Four legs carry a spraying drone of 45 kg. Each leans outward by 24 degrees. Distances run down the leg's axis from the underside of the hub.

Its fittings all take a round member of 20 mm outside diameter. The top socket's floor is at 8 and the skid fitting's seat at 627.4. Bolts cross the axis as follows: M4 fore and aft at 31 (socket); M6 sideways at 220 (tank); M4 fore and aft at 399.5 (the cross bar that ties left and right legs); M4 sideways at 608.4 (skid).

The worst case is a 3 g landing on two legs: 660 N straight up at the skid, which lies 98 mm further out than the cross bar's joint. Wet fields and pesticide. The legs are changed at depots, and we need 800 a year.

Bending at the cross bar's joint decides this part: 660 N x 98 mm = 65 N m. A round tube suits the fittings and needs only a saw and a drill. In 6061-T6, 20 mm with a 2 mm wall has a section modulus of 464 mm³, so the stress is 140 MPa. A 1 mm wall would reach 240 MPa, about the yield point.

The length is 619.4 mm, from socket floor to skid fitting. The M4 holes are 4.2 mm and the M6 hole 6.6. The fore-and-aft hole at the cross bar lies on the neutral axis, so it hardly weakens the tube where the moment is greatest. The tank's hole does cut the stressed sides, but it lies about halfway up to the socket, where the moment has fallen to about half or less. Both ends are square cuts.

CAD program (CadQuery, mm):

```python
"""Leg. z runs up its axis from the foot, which lies 627.4 down from the hub's underside; x is sideways, y fore and aft."""

import math
import cadquery as cq

ARM_Z = 630
CLEAR = {3: 3.4, 4: 4.5, 5: 5.5, 6: 6.6}  # clearance holes
PLATE_T, PLATE_GAP = 2.5, 49
FLOOR_Z = -PLATE_GAP / 2 - PLATE_T
LEG_D = 20
LEG_WALL = 2
LEG_LEAN = 24
LEG_TOP = ARM_Z + FLOOR_Z
SLEEVE_OD = 36
SKID_Z = SLEEVE_OD / 2
LEG_SPAN = (LEG_TOP - SKID_Z) / math.cos(math.radians(LEG_LEAN))
SOCKET_FLOOR = 8
SOCKET_BOLT = 31
TEE_D = 26
TEE_BOLT = 32
CROSS_Z = 238
CROSS_S = (LEG_TOP - CROSS_Z) / math.cos(math.radians(LEG_LEAN))
HANGER_S = 220


def rod(d, middle, way, length):
    """A plain cylinder: a hole's or a pin's shape."""
    return cq.Workplane(way, origin=middle).circle(d / 2).extrude(length / 2, both=True)


ACROSS, ALONG = "YZ", "XZ"
LEG_FOOT = LEG_SPAN - TEE_D / 2
LEG_L = LEG_FOOT - SOCKET_FLOOR
LEG_HOLES = [(4.2, LEG_FOOT - SOCKET_BOLT, ALONG), (CLEAR[6], LEG_FOOT - HANGER_S, ACROSS), (4.2, LEG_FOOT - CROSS_S, ALONG), (4.2, TEE_BOLT - TEE_D / 2, ACROSS)]
d = LEG_D
wall = LEG_WALL
length = LEG_L
holes = LEG_HOLES

piece = cq.Workplane("XY").circle(d / 2).circle(d / 2 - wall).extrude(length)
for hole, z, way in holes:
    piece = piece.cut(rod(hole, (0, 0, z), way, 2 * d))

result = piece
```
